Where a control cable's housing ends on a prosthetic arm, something must anchor it to the nylon wall against the cord's pull of up to 110 N along the surface. The housing ends in a ferrule, whose knurled part is 5.06 mm across and 7.5 mm long. Behind the knurl is a flange, 6.5 mm across and 1.2 mm thick, which the cord's pull seats against the anchor. The ferrule's axis runs 4 mm above the wall's outer face; a 4.8 mm ball on the cord must pass before the ferrule goes in. The wall offers a 5.6 mm hole through 3.4 mm of nylon, with a recess 11.6 mm wide and 0.8 mm deep on the inside, beyond which nothing may stand towards the wearer's skin. Three are fitted to each arm, 300 a year, and they live in sweat.

The pull acts 4 mm above the wall and tries to tip the anchor, so the nylon must be clamped over a wide area, not just threaded. I turn the piece from 303 stainless bar, which cuts freely and resists sweat, though less well than 304.

A foot 12 mm across and 1 mm thick spreads the load. Tipping about its edge pulls the stud with 110 × 4 / 6 = 73 N; without the foot, the 7.5 mm body would raise that to 117 N.

The M4 stud is 4.2 mm long. It takes a flanged sleeve nut from inside and ends level with the recess, 3.4 + 0.8 mm below the outer face. Even at the thread's relief groove, 3.0 mm across, 73 N is only 10 MPa.

The body is cross-drilled 5 mm, which passes the ball and grips the ferrule's knurl. It ends 8 mm above the wall, with 1.5 mm of metal over the hole and a bevelled top.

A plain foot would keep the ferrule from seating: the flange reaches down to 4 - 6.5 / 2 = 0.75 mm above the wall, and the foot is 1 mm thick, so they would collide by 0.25 mm. The foot therefore has a 7 mm spot face on the cross hole's axis, from the ferrule's side. It goes 0.1 mm into the body, to 3.65 mm from the stud's axis, so that no step of the foot holds the flange off. That leaves 0.5 mm of foot under the flange, at the edge that the pull lifts, so the edge that bears the tipping keeps its full 1 mm. The piece is fitted with the spot face towards the ferrule's flange.

The model, in FreeCAD:

```python
"""Cable retainer. A guide that takes a cable's pull: the wall is clamped between its wide foot and a flanged nut."""

import FreeCAD as App
import Part
from FreeCAD import Vector

GUIDE_D = 7.5
GUIDE_H = 8
GUIDE_EYE = 4
GUIDE_BORE = 5
GUIDE_STUD = (4, 4.2)
RETAINER_FOOT = (12, 1)
FERRULE_SEAT = (7, 0.1)  # the spot face for the ferrule's flange: diameter, depth in the body


def cross_rod(d, start, end):
    """A cylinder along y through the guide's eye."""
    return Part.makeCylinder(d / 2, end - start, Vector(0, start, GUIDE_EYE), Vector(0, 1, 0))


def solid_of(profile):
    """A turned piece from its outer profile (diameter, z)."""
    points = [Vector(0, 0, profile[0][1])]
    points += [Vector(d / 2, 0, z) for d, z in profile]
    points += [Vector(0, 0, profile[-1][1]), points[0]]
    face = Part.Face(Part.makePolygon(points))
    return face.revolve(Vector(0, 0, 0), Vector(0, 0, 1), 360)


def guide_profile(foot):
    d, length = GUIDE_STUD
    seat = [(foot[0], 0), foot, (GUIDE_D, foot[1])]
    return [(d - 1, -length), (d, 0.5 - length), (d, 0), *seat, (GUIDE_D, GUIDE_H - 1), (GUIDE_D - 2, GUIDE_H)]


def make_cable_guide(foot):
    guide = solid_of(guide_profile(foot))
    guide = guide.cut(cross_rod(GUIDE_BORE, -GUIDE_D, GUIDE_D))
    # the ferrule's flange reaches under the foot's top
    d, depth = FERRULE_SEAT
    guide = guide.cut(cross_rod(d, -GUIDE_D, depth - GUIDE_D / 2))
    return guide.cut(relief(GUIDE_STUD[0], 0.7, -1.1, 1.1))


def relief(thread, pitch, start, width):
    """The groove in which a thread runs out."""
    base = Vector(0, 0, start)
    outside = Part.makeCylinder((thread + 1) / 2, width, base)
    core = Part.makeCylinder((thread - 1.4 * pitch) / 2, width, base)
    return outside.cut(core)


result = make_cable_guide(RETAINER_FOOT)
Part.show(result)
```
